- The nose of a toy dog is a push button with a small switch behind it. This part takes a hard push on the nose, so that the switch doesn't.
- Datum: the tops of two bosses inside the face, on the nose's centre line; forward is positive.
- Bosses: 4.3 mm across, 16 mm to either side of the nose's axis, for 2.2 mm tapping screws driven from behind.
- Nose: the back of its flange rests at +4.8 mm. The flange is about 25 mm wide and 13 mm high, round a hollow of 17.6 × 8 mm.
- The nose's stem, about 3.1 mm thick at the datum, runs back through this part to the switch.
- The switch closes after 0.25 mm and bottoms after 0.75 mm.
- Load: 50 N on the nose.
- Inside the head, dry. 200,000 a year.

The nose has to stop between 0.25 and 0.75 mm, so I set the stop at 0.5 mm, in the middle. That puts the landing face at +4.3 mm.

The part is a strap across the two bosses with a collar that stands forward. The collar is an oval ring, 23 mm long with walls of about 2 mm. It meets the flange all round the hollow, so a push on one corner of the nose is caught too. A 3.8 mm hole lets the stem through with about 0.35 mm to spare on each side.

The strap is 2.5 mm thick. Between collar and screw it is 7 mm wide. Each screw holds 25 N, 4.5 mm from the collar's end: 113 N mm over 7.3 mm³ is 15 MPa, well below what ABS bears.

ABS is moulded here in two plain halves that part at the strap. The collar tapers by 1° so that it leaves the mould.

The model, in CadQuery:

```python
"""Nose stop. A blow on the nose goes through this strap's collar into the face, and not into the switch.
Forward is -y and up is z; the brief's datum lies at y = -38.5, z = -9.7."""

import cadquery as cq

CLEAR = 2.4
BOSS_D = 4.3
KEY_TRAVEL = 0.5
NOSE_Z = -9.7
NOSE_SEAT = -44.5
FLANGE = 1.2
NOSE_STEM, NOSE_STOP, NOSE_STOP_X, NOSE_STOP_Y = 2.8, (23, 12, 2.5), 16, -38.5  # the strap behind the nose: its collar's length, its own height behind the collar, which is 0.4 lower, its thickness; its screws

long, high, thick = NOSE_STOP
landing = NOSE_SEAT + FLANGE + KEY_TRAVEL
front_view = cq.Workplane("XZ", origin=(0, NOSE_STOP_Y, NOSE_Z))  # its Z runs forward: -y

strap = (
    front_view.slot2D(long + 2, high).extrude(-thick)
    .union(front_view.slot2D(2 * NOSE_STOP_X + BOSS_D + 2.7, BOSS_D + 2.7).extrude(-thick))
    .cut(front_view.circle(NOSE_STEM / 2 + 0.5).extrude(-thick))
    .cut(front_view.rarray(2 * NOSE_STOP_X, 1, 2, 1).circle(CLEAR / 2).extrude(-thick))
)
collar = front_view.slot2D(long, high - 0.4).extrude(NOSE_STOP_Y - landing, taper=1)
bore = (
    cq.Workplane("ZX", origin=(0, landing, NOSE_Z))
    .slot2D(long - 4, high - 4.4, 90)
    .extrude(NOSE_STOP_Y - landing, taper=1)
)

result = strap.union(collar).cut(bore)
```
